We need the upright for the rear corners of a welded machine body; one design for left and right, 120 a year.

Measure heights from its lower end. A plate with a levelling foot is welded under that end, and the foot's stud stands 55 mm behind the post's middle and 10 mm inward of it. With the machine rocking on two diagonal feet, each carries 4.2 kN. The floor plate meets the post's front and inner faces from 54 to 79.5 mm.

Side rails, 31.75 wide and 50.8 high, butt against the front face with their middles at 105, 436 and 1,341 mm. Cross rails, 50.8 square, butt against the inner face at 105, 726 and 1,341 mm. The outer face carries a flat skin plate. The top is level with the top rails, at 1,366 mm.

The finished body is powder-coated in an oven.

The rails settle the section. A tube 31.75 x 50.8 gives each rail a face of its own width to weld to, and leaves the outside flat for the skin.

The offset foot is the only real load. Below the floor plate it bends the post with 4,170 N x 55 mm = 229 N m. A wall of 4.76 mm gives a section modulus of about 7,800 mm3, so 29 MPa, plus 6 MPa of direct compression. The 10 mm inward bends it the thin way with 42 N m; the modulus there is about 5,750 mm3, which adds 7 MPa. Together they stay under 45 MPa. S235 is ample, and the wall is thick enough to weld without burning through.

The post is sawn square to 1,366 mm. The foot's plate closes the lower end, so a 4 mm hole in the rear face, 20 mm up, lets air out before and during the oven. It does not drain the post: 18 mm of washing water, about 16 cm3, would stay below it. So the designer of the foot's plate is asked for an 8 mm drain hole right through, under the post's middle: 55 mm in front of the stud and 10 mm outward of it. It must be drilled before the plate is welded on. The post's open lower end stands over that hole and needs no cut of its own. There is nothing left or right about the post, so both corners use the same piece.

The model, in CadQuery:

```python
"""Rear post."""

import cadquery as cq

TUBE, TUBE_W, TUBE_WALL, TUBE_R = 50.8, 31.75, 4.76, 6  # frame tubes
TOP_Z = 1440
FOOT_PLATE_Z = 58
FOOT_PLATE_T = 15.88
LEG_Z = FOOT_PLATE_Z + FOOT_PLATE_T
VENT_HOLE = 4


def bar(w, h, length, r):
    return cq.Workplane("XY").rect(w, h).extrude(length).edges("|Z").fillet(r)


def tube(w, h, length, wall=TUBE_WALL, r=TUBE_R):
    bore = bar(w - 2 * wall, h - 2 * wall, length, r - wall)
    return bar(w, h, length, r).cut(bore)


vent = (
    cq.Workplane("XZ", origin=(0, TUBE / 2, 20))
    .circle(VENT_HOLE / 2)
    .extrude(TUBE_WALL)
)
post = tube(TUBE_W, TUBE, TOP_Z - LEG_Z).cut(vent)

result = post
```
